- Holds one rear castor of a serving robot; one arm on each side, 100 a year.
- Datum: centre of the robot, x outward, y rearward, in mm.
- Stands on three pillars with M6 ends at (200, 94), (88, 190) and (102, 102), their tops 100 above the floor. Further pillars stand on the first two.
- Castor: plate 60 × 60 × 2.5 with four 6.3 holes on a 48 square, centred on (156, 156), top also 100 above the floor. Its screws come from below.
- The wheel touches the floor 25 off the swivel, in any direction, and carries up to 306 N.
- Keep clear: the battery's lane, x below 74; the drive tyre, x 140 to 190, up to y = 82.5; the skirt, 223 out.
- Wet floors, indoors.

Pillars and castor meet the arm at one height, so a flat plate does the job: 8 mm steel, laser-cut, drilled, tapped and powder coated.

The swivel lies 18 mm outside the line between the two outer pillars, and the wheel's contact up to 43 mm. The arm is thus a short cantilever, propped by the inner pillar. Bending is 306 × 43 = 13,200 N mm; across some 160 mm of plate, 8 mm thick, that is under 10 MPa.

Thread depth sets the thickness instead. The castor's four M6 holes are tapped in the arm, so no nuts are needed above. An M6 × 10 screw through the castor's 2.5 mm plate finds 7.5 mm of thread.

The outline runs 10 mm outside the centres of the pillar holes and widens round the castor's plate. All holes go straight through, so the same piece turned over fits the other side.

The model, in build123d:

```python
"""Castor arm. Reaches from its pillars over a rear castor's well; turned over, it serves on the other side. Its underside is z = 0, 100 above the floor."""

from build123d import *

CASTOR_X = 156
CASTOR_Y = 156
CASTOR_HX = 48
CASTOR_HY = 48
REAR_PILLARS = ((200, 94), (88, 190))
ARM_T, ARM_R, ARM_EDGE, ARM_PAD, ARM_PILLAR = 8, 6, 10, 66, (102, 102)  # an arm stands on three short pillars and carries a rear castor
CLEAR = {3: 3.4, 4: 4.5, 5: 5.5, 6: 6.6}
SIDES = (1, -1)


def grid(w, l, at=(0, 0)):
    return [(at[0] + i * w / 2, at[1] + j * l / 2) for j in SIDES for i in SIDES]


CASTORS = grid(2 * CASTOR_X, 2 * CASTOR_Y)
REAR_CASTOR_BOLTS, FRONT_CASTOR_BOLTS = ([p for at in pair for p in grid(CASTOR_HX, CASTOR_HY, at)] for pair in (CASTORS[:2], CASTORS[2:]))


def cut_holes(sketch, table):
    """The sketch less the round holes of a table of (places, diameter)."""
    with BuildSketch() as pierced:
        add(sketch)
        for points, d in table:
            with Locations(*points):
                Circle(d / 2, mode=Mode.SUBTRACT)
    return pierced.sketch


ARM_BOLTS, ARM_TAPS = [*REAR_PILLARS, ARM_PILLAR], REAR_CASTOR_BOLTS[:4]


def arm_outline():
    outer, rear, inner = (Vector(p) for p in ARM_BOLTS)
    corners = [(inner, -1, -1), (outer, 1, -1), (outer, 1, 1), (rear, 1, 1), (rear, -1, 1), (rear, -1, -1)]
    corners = [p + Vector(i, j) * ARM_EDGE for p, i, j in corners]
    with BuildSketch() as outline:
        Polygon(*corners[:3], (CASTOR_X + ARM_PAD / 2, CASTOR_Y + ARM_PAD / 2), *corners[3:], align=None)
        fillet(outline.vertices(), ARM_R)
    return outline.sketch


with BuildPart() as arm:
    extrude(cut_holes(arm_outline(), [(ARM_BOLTS, CLEAR[6]), (ARM_TAPS, 6)]), ARM_T)

result = arm.part
```
